A toy robot's left ear should glow, and carry an antenna. Datum: the ear's level axis is y = z = 0, and x runs outward from the head's middle.

The head's two halves close round it in a 30.7 mm round opening. Behind the opening there is a gap for it to be caught in, from x = 29.95 to the side wall's inner face at 31.9. The head's outer face round the ear is at x = 34.2, out to 18 mm radius. Above the axis, at z = 15.6, a level ledge inside the head can keep the ear upright. A 3 mm lamp, 5.3 mm long, points outward on the axis from x = 31.6.

Nothing may rise more than 35.5 mm above the axis. Children will press the ear and bend the antenna, so neither may splinter. We need 200,000 a year.

It must pass light and survive bending, so it is translucent polycarbonate, moulded with ear and antenna in one piece. A separate antenna would be a small part that could come off.

The ear is a hollow cap, 30.4 mm across, with side walls of 1.4 mm. A flange of 32.8 mm, 1.3 mm thick, lies behind the head's wall and overlaps the opening by about 1 mm nearly all round, so the ear can't be pulled out. A flat on the flange at z = 15.3 meets the ledge and keeps the antenna upright.

The lamp sits in a 3.05 mm socket in the middle, and the rings on the outer face catch its light.

The antenna is 5.8 mm thick and ends 34.5 mm above the axis, with a rounded tip. Solid, it would sink, so a slot 1.5 mm wide cores it from the head's side, out of sight.

The part in CadQuery (millimetres):

```python
"""Left ear."""

from math import radians, tan
import cadquery as cq

DRAFT = tan(radians(1))
RIB_DRAFT = tan(radians(0.6))
EAR_Z = 154.5
EAR_R = 15.2
EAR_SEAT_X = 34.2
EAR_OUT_X = 39.2
ANTENNA_X, ANTENNA_D, ANTENNA_TOP = 37, 5.8, 189
EAR_FLANGE_R, EAR_FLANGE_X, EAR_FLAT_Z = 16.4, (30.2, 31.5), 15.3
EAR_LAMP_X = 32.6  # the mouth of the lamp's socket in each ear


def pin(tip, root, d, draft=0):
    """A round pin, d across at its tip, that grows toward its root."""
    return (
        cq.Workplane("XZ")
        .polyline([(tip, 0), (tip, d / 2), (root, d / 2 + abs(root - tip) * draft), (root, 0)])
        .close()
        .revolve(360, (0, 0, 0), (1, 0, 0))
    )


def ear_cap():
    x0, x1 = EAR_FLANGE_X
    points = [
        (x0, EAR_R - 1.4), (x0, EAR_FLANGE_R), (x1, EAR_FLANGE_R), (x1, EAR_R), (35.6, EAR_R - 0.1), (EAR_OUT_X, 13.5),
        (EAR_OUT_X, 12), (EAR_OUT_X - 0.6, 11.4), (EAR_OUT_X - 0.6, 7), (EAR_OUT_X + 0.2, 6.2), (EAR_OUT_X + 0.2, 4.8),
        (EAR_OUT_X - 0.3, 4.2), (EAR_OUT_X + 0.4, 2.4), (EAR_OUT_X + 0.4, 0), (EAR_OUT_X - 1.9, 0), (EAR_OUT_X - 1.9, 12.7),
        (35.2, EAR_R - 1.5),
    ]
    profile = cq.Sketch().polygon(points + points[:1])
    for (x, y), radius in [(points[4], 2), (points[5], 0.6), (points[12], 4)]:
        profile = profile.reset().vertices(cq.selectors.NearestToPointSelector((x, y, 0))).fillet(radius)
    profile.reset()

    cap = cq.Workplane("XZ").placeSketch(profile).revolve(360, (0, 0, 0), (1, 0, 0))
    socket = pin(EAR_LAMP_X, EAR_OUT_X - 1.7, 5, DRAFT).cut(pin(EAR_OUT_X - 1.9, EAR_LAMP_X - 1, 3.05, RIB_DRAFT))  # the lamp's socket
    flat = cq.Workplane("XY", origin=(x0 - 1, 0, EAR_FLAT_Z)).box(
        x1 - x0 + 1.1, 18, 20 - EAR_FLAT_Z, centered=(False, True, False)
    )
    return cap.union(socket).cut(flat)  # a flat clocks it


r, top = ANTENNA_D / 2, ANTENNA_TOP - EAR_Z

rod = (
    cq.Workplane("YZ", origin=(ANTENNA_X, 0, 0))
    .moveTo(0, 12.6)
    .lineTo(r, 12.6)
    .lineTo(r, top - (r - 0.6))
    .tangentArcPoint((0.6, top), relative=False)
    .lineTo(0, top)
    .close()
    .revolve(360, (0, 0, 0), (0, 1, 0))
)
# flat on the seat's side, sloped at the foot of the outer side
side = (
    cq.Workplane("XZ")
    .polyline([
        (EAR_SEAT_X + 0.1, 12), (EAR_OUT_X - 0.6, 12), (EAR_OUT_X + 1.2, 18),
        (EAR_OUT_X + 1.2, top + 1), (EAR_SEAT_X + 0.1, top + 1),
    ])
    .close()
    .extrude(ANTENNA_D, both=True)
)
rod = rod.intersect(side).cut(pin(30, 37.2, 27, 0.2))

foot_z = (EAR_R - 1.1, EAR_FLAT_Z)
foot = (
    cq.Workplane("YZ", origin=(EAR_SEAT_X + 0.1, 0, sum(foot_z) / 2))
    .rect(2 * r, foot_z[1] - foot_z[0])
    .workplane(offset=ANTENNA_X + 0.25 - (EAR_SEAT_X + 0.1))
    .rect(2 * r - 0.04, foot_z[1] - foot_z[0] - 0.04)
    .loft(ruled=True)
)

notch = (
    cq.Workplane("XY", origin=(29, 0, 14))
    .box(EAR_SEAT_X - 29, 2 * r, 3, centered=(False, True, False))
    .cut(pin(28, 35, 2 * EAR_R - 0.3))
)

core_z = (EAR_R + 3, top - 2)
core = (
    cq.Workplane("YZ", origin=(33, 0, sum(core_z) / 2))
    .placeSketch(cq.Sketch().rect(1.5, core_z[1] - core_z[0]).vertices().fillet(0.7).reset())
    .extrude(ANTENNA_X + 0.6 - 33, taper=1)
)

ear = ear_cap().union(rod).union(foot)
ear = ear.cut(notch)  # clears the antenna's core
ear = ear.cut(core)  # cored from the head's side

result = ear
```
